A connector plate closes a window in the side of a gripper's body. This seal keeps coolant out of the electronics behind it.

- Window: 54 x 58 mm, corner radius 7.5 mm.
- The plate has a groove round the window: it starts 1.2 mm outside the window's edge, is 3 mm wide and 1.2 mm deep.
- The body's face is flat, and the plate's four M3 screws close metal to metal.
- IP67, with oil and cutting fluid.
- The plate is fitted upright, with its groove facing sideways; the seal must stay in place by itself.
- 400 a year.

Because the housings meet metal to metal, the groove's depth alone sets the squeeze. A 1.5 mm sheet in a 1.2 mm groove is pressed by 20%. Rubber hardly changes its volume, so it needs somewhere to go: a band 2 mm wide fills 2 x 1.5 / (3 x 1.2) = 83% of the groove, which leaves room to spread.

NBR withstands oil and cutting fluid. A flat band of even thickness can be cut straight from sheet, with no mould.

A 2 mm band would drop out of a 3 mm groove held upright. Seven round nibs, 3.2 mm across, are therefore spread along its middle line, about 33 mm apart. They are 0.2 mm wider than the groove and grip its walls, and they also keep the band centred.

The part in build123d (millimetres):

```python
"""Plate gasket."""

from build123d import *

GROOVE_LAND = 1.2
GROOVE_W = 3
GASKET_W = 2
GASKET_T = 1.5
NIB_D, NIB_PITCH = GROOVE_W + 0.2, 35  # nibs keep a gasket in its groove, whichever way that faces
WINDOW_W, WINDOW_H, WINDOW_R = 54, 58, 7.5
UP = (0, 0, 1)


def window_outline():
    with BuildSketch() as plan:
        RectangleRounded(WINDOW_W, WINDOW_H, WINDOW_R)
    return plan.sketch


def seal_band(opening, width):
    """Plan of a groove or its gasket, round an opening."""
    middle = GROOVE_LAND + GROOVE_W / 2
    outer, inner = (opening.wire().offset_2d(middle + side * width / 2) for side in (1, -1))
    return Face(outer, [inner])


def gasket_outline(opening):
    middle = opening.wire().offset_2d(GROOVE_LAND + GROOVE_W / 2)
    nibs = round(middle.length / NIB_PITCH)
    with BuildSketch() as plan:
        add(seal_band(opening, GASKET_W))
        with Locations(*[middle @ ((k + 0.5) / nibs) for k in range(nibs)]):
            Circle(NIB_D / 2)
    return plan.sketch


with BuildPart() as gasket:
    extrude(gasket_outline(window_outline()), GASKET_T, dir=UP)

result = gasket.part
```
